- Joins a robot's forearm to its elbow drive.
- Datum: the elbow axis, x outward along it, arm hanging.
- Clutch at x = +22: hub shoulder, then an M14 stud with flats 12 apart. The shoulder, 20 across, and a friction ring, 25 across with a collar of 16, clamp the driven piece.
- Idler at x = -22: flanged bearing, 16 outside.
- Between them: a fixed cover, x ±21.5, radius 29.
- Forearm: flat top 36 below the axis, M3 threads at x ±15, 5.5 ahead and behind.
- A 3 mm stop pin crosses 18.5 below the axis; side caps take M2 screws 25 below.
- The fork goes on from below, with the hub already fitted.
- Loads: 11.7 N m at the straight stop, nearly all through the clutch side; 19.5 N m at the bent stop, shared by both sides; 50 N sideways, 297 below the axis.
- Swing 0° to 90°. 240 a year.

The load is high for the space, so the fork is steel: one strip, 2 mm thick and 24 wide, laser-cut and bent twice at an inside radius of 3. The legs stand 44 mm apart, 0.5 clear of the cover on each side. The floor's inside lies 34 below the axis, 5 clear of the cover's radius.

At the straight stop nearly all the moment enters through one leg and twists the floor, which is worse than the larger moment that both legs share. I estimate 310 MPa there, and 430 at one edge of a bend, where cold work has hardened the steel; both are still to be tested. S235 would yield, so I take S355.

The clutch side needs an unusual eye. The fork comes up from below onto a hub that is already fitted, so a closed hole can't pass. The eye is 29 mm across with a bore of 16.2 and a mouth of 12.4, open upward, which slips over the 12 mm flats. The friction ring's collar then fills the bore and locks it on.

The idler's seat is reamed. The pin's holes are 3.1 mm, and M2 is tapped straight into the legs.

CAD program (FreeCAD, mm):

```python
"""Elbow fork."""

import math

import FreeCAD as App
import Part
from FreeCAD import Vector

X = Vector(1, 0, 0)
Z = Vector(0, 0, 1)
CLEAR = {2: 2.4, 2.5: 2.9, 3: 3.4, 4: 4.5, 5: 5.5, 6: 6.6}  # clearance holes
BEARINGS = {"6704": (20, 27, 4), "6801": (12, 21, 5), "6804": (20, 32, 7), "6805": (25, 37, 7), "F623": (3, 10, 4), "F688": (8, 16, 4)}
GRIP = 0.02
FORK_T = 2
CLUTCH_FLATS = 12
CLUTCH_SEAT = 16
FRICTION_D = 25
PRESSURE_D = 29
CUT_PLAY = 0.2
FORK_IN, FORK_DEEP, FORK_BEND, CHEEK_SCREW = 22, 34, 3, 25
ELBOW_FORK = dict(wide=24, idler="F688", screws=[(x, y) for x in (-15, 15) for y in (-5.5, 5.5)])
ELBOW_STOP_R = 18.5
ELBOW_STOP_HOLE = 3.1


def rod(d, at, way, length):
    return Part.makeCylinder(d / 2, length, Vector(*at), way)


def drill(shape, d, points, way, depth):
    return shape.cut([rod(d, p, way, depth) for p in points])


def rounded_block(x, half, bottom, top, radius):
    """Block centred on X and Y, with its two bottom edges along Y rounded."""
    block = Part.makeBox(2 * x, 2 * half, top - bottom, Vector(-x, -half, bottom))
    edges = [e for e in block.Edges
             if abs(e.CenterOfMass.z - bottom) < 1e-6 and abs(abs(e.CenterOfMass.x) - x) < 1e-6]
    return block.makeFillet(radius, edges)


def idler_seat(sizes):
    return BEARINGS[sizes["idler"]][1] - GRIP / 2


def fork_body(sizes):
    """A fork whose axis is X, with the driven leg at +X."""
    half = sizes["wide"] / 2
    outside = rounded_block(FORK_IN + FORK_T, half, -FORK_DEEP - FORK_T, 15, FORK_BEND + FORK_T)
    inside = rounded_block(FORK_IN, half, -FORK_DEEP, 15, FORK_BEND)
    body = outside.cut(inside)

    # round leg ends
    end = Part.Arc(Vector(-30, -half, 0), Vector(-30, 0, half), Vector(-30, half, 0)).toShape()
    sides = Part.makePolygon([Vector(-30, half, 0), Vector(-30, half, -50), Vector(-30, -half, -50), Vector(-30, -half, 0)])
    outline = Part.Face(Part.Wire([end] + sides.Edges))
    body = body.common(outline.extrude(X * 60))

    body = drill(body, idler_seat(sizes), [(0, 0, 0)], X * -1, 30)
    return drill(body, CLEAR[3], [(x, y, -FORK_DEEP) for x, y in sizes["screws"]], Z * -1, FORK_T)


def clutch_eye():
    """Open ring on the driven leg, with the tips of its mouth rounded."""
    outer, inner = PRESSURE_D / 2, (CLUTCH_SEAT + CUT_PLAY) / 2
    mouth = CLUTCH_FLATS / 2 + CUT_PLAY
    tip = 1
    tip_y = mouth + tip
    tip_z = math.sqrt((outer - tip) ** 2 - tip_y ** 2)
    k = outer / (outer - tip)
    seat_z = math.sqrt(inner ** 2 - mouth ** 2)

    def p(y, z):
        return Vector(FORK_IN, y, z)

    wire = Part.Wire([
        Part.Arc(p(tip_y * k, tip_z * k), p(0, -outer), p(-tip_y * k, tip_z * k)).toShape(),
        Part.Arc(p(-tip_y * k, tip_z * k), p(-tip_y, tip_z + tip), p(-mouth, tip_z)).toShape(),
        Part.LineSegment(p(-mouth, tip_z), p(-mouth, seat_z)).toShape(),
        Part.Arc(p(-mouth, seat_z), p(0, -inner), p(mouth, seat_z)).toShape(),
        Part.LineSegment(p(mouth, seat_z), p(mouth, tip_z)).toShape(),
        Part.Arc(p(mouth, tip_z), p(tip_y, tip_z + tip), p(tip_y * k, tip_z * k)).toShape(),
    ])
    return Part.Face(wire).extrude(X * FORK_T)


fork = fork_body(ELBOW_FORK)
fork = drill(fork, FRICTION_D, [(0, 0, 0)], X, 30)
# the clutch's eye: its mouth passes the hub's flats, and the friction ring's collar then locks it on
fork = fork.fuse(clutch_eye()).removeSplitter()
fork = drill(fork, ELBOW_STOP_HOLE, [(-30, 0, -ELBOW_STOP_R)], X, 60)
fork = drill(fork, 2, [(-30, 0, -CHEEK_SCREW)], X, 60)

result = fork
Part.show(result)
```
